A single-acting cylinder with a 50 mm honed bore needs a piston for 230 bar from below. It sits on a 30 mm rod spigot just under 30 mm long, against a 40 mm shoulder, with an O-ring in the spigot, and is held from below by a 48 mm washer and a screw. It must carry a bought polyurethane U-cup of 50 x 40 x 7 mm and a split guide ring of 47 x 50 x 10 mm, and keep metal off the bore; the yearly need is 800.

The U-cup is stiff, and stretching it over a rim into a closed groove risks cutting it. So its seat is an open step, 40 mm in diameter and 8 mm long, at the pressure end. The seal slides on from below and the washer then keeps it there, with 1 mm of end play.

Above the seat the body is 49.6 mm across. The 0.2 mm gap to the bore is narrow enough to back up the seal, while the guide ring, in a 47 mm groove 10.2 mm wide, keeps the steel off the barrel. The ring lies on the dry side, where it needs no sealing.

The length is 30 mm. Oil on the ring-shaped face presses it to the rod's shoulder with 23 MPa x 1,257 mm² = 28.9 kN, about 59 MPa on the contact, which C45 bears easily. A chamfer in the bore clears the shoulder's corner. Seat, groove and bore are turned in one chucking, so they run true to each other.

CAD program (FreeCAD, mm):

```python
"""Piston. z runs up from the axis of the pin at the rod's upper end; the rod's shoulder is at PISTON_Z."""

import FreeCAD as App
import Part
from FreeCAD import Vector

BORE = 50
ROD_D = 40
PISTON_Z = -510
PISTON_L = 30
SPIGOT = 30
RING_T = 1.5
RING_L = 10
PISTON_RING_Z = PISTON_Z - 15
PISTON_GROOVE = BORE - 2 * RING_T
PISTON_END = PISTON_Z - PISTON_L
PISTON = [(SPIGOT, PISTON_END), (ROD_D, PISTON_END), (ROD_D, PISTON_END + 8), (BORE - 0.4, PISTON_END + 8), (BORE - 0.4, PISTON_RING_Z),
          (PISTON_GROOVE, PISTON_RING_Z), (PISTON_GROOVE, PISTON_RING_Z + RING_L + 0.2), (BORE - 0.4, PISTON_RING_Z + RING_L + 0.2), (BORE - 0.4, PISTON_Z),
          (SPIGOT + 1.2, PISTON_Z), (SPIGOT, PISTON_Z - 1.5)]

points = [Vector(d / 2, 0, z) for d, z in PISTON]
profile = Part.Face(Part.makePolygon(points + points[:1]))
result = profile.revolve(Vector(0, 0, 0), Vector(0, 0, 1), 360)
Part.show(result)
```
